The moving end of a cable chain needs a shelf behind the motor hood of a robot's vertical unit. The hood's upright rear face offers two M3 threads, side by side 10 mm apart. The chain's end piece is 35 mm wide, centred 19 mm behind that face, and its flat underside lies 17 mm above the threads. It is held by two M3 screws with lock nuts below, 27 mm to the left of the nearer thread, seen from the machine's front, and 12 and 26 mm behind the face. Chain and cables pull with about 10 N in any direction as the unit crosses at 500 mm/s. There is free room under the shelf and to both sides. 300 a year.

A shelf and an upright leg make one bend, so this is laser-cut sheet, bent once. I use 1.9 mm steel, painted black.

The shelf is 56 mm long and 36.5 mm deep, which reaches the rear edge of the chain's end piece. The leg is 24 mm high. Its screws sit 17 mm below the shelf's top, well clear of the bend, which is 3.8 mm in radius outside.

The chain pulls to one side of the screws. With 10 N at 37 mm from the farther M3 screw, the nearer one takes 10 × 37 / 10 = 37 N, which is harmless. At the bend, 10 N at 19 mm gives 190 / (56 × 1.9² / 6) = 6 MPa, so thickness is set by stiffness in handling and not by load.

All four holes are plain 3.4 mm clearance holes and are cut flat, before bending.

The model, in build123d:

```python
"""Chain bracket."""

import math
from build123d import *

SHEET = 1.9
CLEAR = {3: 3.4, 4: 4.5, 5: 5.5, 6: 6.6}
BEAM_Z = 441
BEAM_H = 92
BEAM_TOP = BEAM_Z + BEAM_H / 2
HOOD_REAR = 488
LINK = 25
LINK_W = 35
LINK_H = 18
LINK_BEND = 36
LINKS, LOWER_LINKS, CHAIN_X, CHAIN_Y, CHAIN_LIFT = 20, 9, 130, 507, 1.2
CHAIN_Z = BEAM_TOP + CHAIN_LIFT + LINK_H / 2
CHAIN_SCREWS = [(15, -7), (15, 7)]  # from the end's pin
BRACKET_X, BRACKET_LEG, BRACKET_SCREWS, BRACKET_SCREW_DOWN = (62, 118), 24, (97, 107), 17
Y = Vector(0, 1, 0)
DOWN = (Align.CENTER, Align.CENTER, Align.MAX)


def aim(point, way):
    """A place whose z axis points out of the work."""
    return Plane(origin=tuple(point), z_dir=way).location


def polar(r, angle):
    return r * math.cos(math.radians(angle)), r * math.sin(math.radians(angle))


def outline(points, r=0.0):
    """A face through points (x, y) or (x, y, radius); r rounds the corners that name no radius."""
    with BuildSketch() as sketch:
        Polygon(*[p[:2] for p in points], align=None)
        for radius in sorted({p[2] if len(p) > 2 else r for p in points} - {0}):
            corners = [Vector(p[:2]) for p in points if (p[2] if len(p) > 2 else r) == radius]
            fillet([v for v in sketch.vertices() if any((Vector(v) - c).length < 1e-4 for c in corners)], radius)
    face = sketch.face()
    return face if face.normal_at().Z > 0 else -face


def drill(places, d, depth):
    with Locations(*places):
        Cylinder(d / 2, depth, align=DOWN, mode=Mode.SUBTRACT)


def lengthwise(section, plane, start, end):
    extrude(plane.offset(start) * section, amount=end - start, dir=plane.z_dir)


def chain_headings(travel=0):
    """How far each link has turned out of the lower run when X has moved by travel; the bend rolls at half that speed."""
    def turned_by(s):  # the integral of the heading over s links of the bend
        span = 180 / LINK_BEND
        return LINK_BEND * (min(max(s, 0), span) ** 2 / 2 + span * max(s - span, 0))
    start = LOWER_LINKS - travel / (2 * LINK)
    return [turned_by(k + 1 - start) - turned_by(k - start) for k in range(LINKS)]


def chain_pins():
    pins = [Vector(CHAIN_X, CHAIN_Y, CHAIN_Z)]
    for heading in chain_headings():
        along, up = polar(LINK, heading)
        pins.append(pins[-1] + Vector(-along, 0, up))
    return pins


PINS = chain_pins()

deep = CHAIN_Y + LINK_W / 2 - HOOD_REAR
with BuildPart() as bracket:
    lengthwise(outline([(0, 0, 2 * SHEET), (deep, 0), (deep, -SHEET), (SHEET, -SHEET, SHEET), (SHEET, -BRACKET_LEG), (0, -BRACKET_LEG)]), Plane.YZ, 0, BRACKET_X[1] - BRACKET_X[0])
    drill([aim((x - BRACKET_X[0], SHEET, -BRACKET_SCREW_DOWN), Y) for x in BRACKET_SCREWS], CLEAR[3], SHEET)
    drill([(PINS[-1].X + u - BRACKET_X[0], CHAIN_Y + v - HOOD_REAR, 0) for u, v in CHAIN_SCREWS], CLEAR[3], SHEET)

result = bracket.part
```
